A timber feeder changes its speed range by swapping two gears between two parallel shafts. You have the larger one.

The shafts are 65 mm apart. The smaller gear has 25 teeth, module 2. The pair must give 1.6 to 1 one way round, and the inverse when swapped.

Both shafts end alike. Taking the shoulder as zero, the seat is 21.97 mm in diameter and a washer closes it at 10.2 mm. A key 6 mm wide and 10 mm long stands up to 12.5 mm from the axis. The gear must slide on and off by hand.

The worst torque on this gear is 38.4 N·m, in its driving place. It turns at up to 76 rpm, dry, behind a cover, with some dust. One goes into each machine, 400 a year.

1.6 × 25 is 40 teeth, and with module 2 the pair fills the 65 mm centres exactly. I hob the teeth on a turned C45 blank and broach the keyway.

At 38.4 N·m the teeth push with 38.4 / 0.040 = 960 N. Over a width of 10 mm, with a form factor of 0.39, the root stress is 960 / (10 × 2 × 0.39) = 123 MPa. C45 carries that without hardening.

The key is the harder case. It stands only 1.5 mm into the gear, so the keyway's flank sees 3,270 N on 15 mm², about 220 MPa. For that reason the gear keeps its full 10 mm of width at the bore.

The bore is 22 mm, for a sliding fit, with 0.5 mm chamfers at both ends to find the shaft. The keyway is 6.04 mm wide and reaches 12.7 mm from the axis, clear of the key's top. The gear is the same from both sides.

CAD program (FreeCAD, mm):

```python
"""Large change gear."""

import math
import FreeCAD as App
import Part
from FreeCAD import Vector

KEY_PLAY = 0.04
MODULE, BACKLASH = 2, 0.12
CHANGE_N = (25, 40)
CHANGE_X = (-83.3, -73.3)
CHANGE_BORE = 22


def polar(r, angle):
    return Vector(r * math.cos(math.radians(angle)), r * math.sin(math.radians(angle)), 0)


def half(points):
    """The half section (r, z) of a round piece."""
    corners = [Vector(r, 0, z) for r, z in points]
    return Part.Face(Part.makePolygon(corners + corners[:1]))


def keyway(top, z, length, width=6):
    return Part.makeBox(top, width + KEY_PLAY, length, Vector(0, -(width + KEY_PLAY) / 2, z))


def gear_teeth(n, module=MODULE, backlash=BACKLASH):
    """Involute teeth of 20 degrees, one of them on +x."""
    pitch = module * n / 2
    base, tip, root = pitch * math.cos(math.radians(20)), pitch + module, pitch - 1.25 * module

    def involute(r):
        a = math.acos(min(base / r, 1))
        return math.tan(a) - a

    def side(r):
        return math.degrees(math.pi / 2 / n - backlash / 2 / pitch + involute(pitch) - involute(r))

    form = max(base, root + 0.42 * module)
    foot = 180 / n - math.degrees(0.07 * module / pitch)
    bend = (root + 0.24 * (form - root) + 0.02, side(form) + (foot - side(form)) * 0.3)
    middle = (form + tip) / 2 - 0.3
    flank = [(root, foot), bend, (form, side(form)), (middle, side(middle)), (tip, side(tip))]
    tooth = [(r, -a) for r, a in flank] + [(tip, 0)] + flank[::-1]

    edges = []
    for i in range(n):
        turn = 360 * i / n
        points = [polar(r, a + turn) for r, a in tooth]
        for k in range(0, 10, 2):
            edges.append(Part.Arc(*points[k : k + 3]).toShape())
        edges.append(Part.LineSegment(points[-1], polar(root, 360 / n - foot + turn)).toShape())
    return Part.Face(Part.Wire(edges))


n = CHANGE_N[1]
width = CHANGE_X[1] - CHANGE_X[0]
bore = CHANGE_BORE
top = 12.7

gear = gear_teeth(n).extrude(Vector(0, 0, width))
hole = half([(0, 0), (bore / 2 + 0.5, 0), (bore / 2, 0.5), (bore / 2, width - 0.5), (bore / 2 + 0.5, width), (0, width)])
gear = gear.cut(hole.revolve(Vector(0, 0, 0), Vector(0, 0, 1), 360))
gear = gear.cut(keyway(top, 0, width))

result = gear
Part.show(result)
```
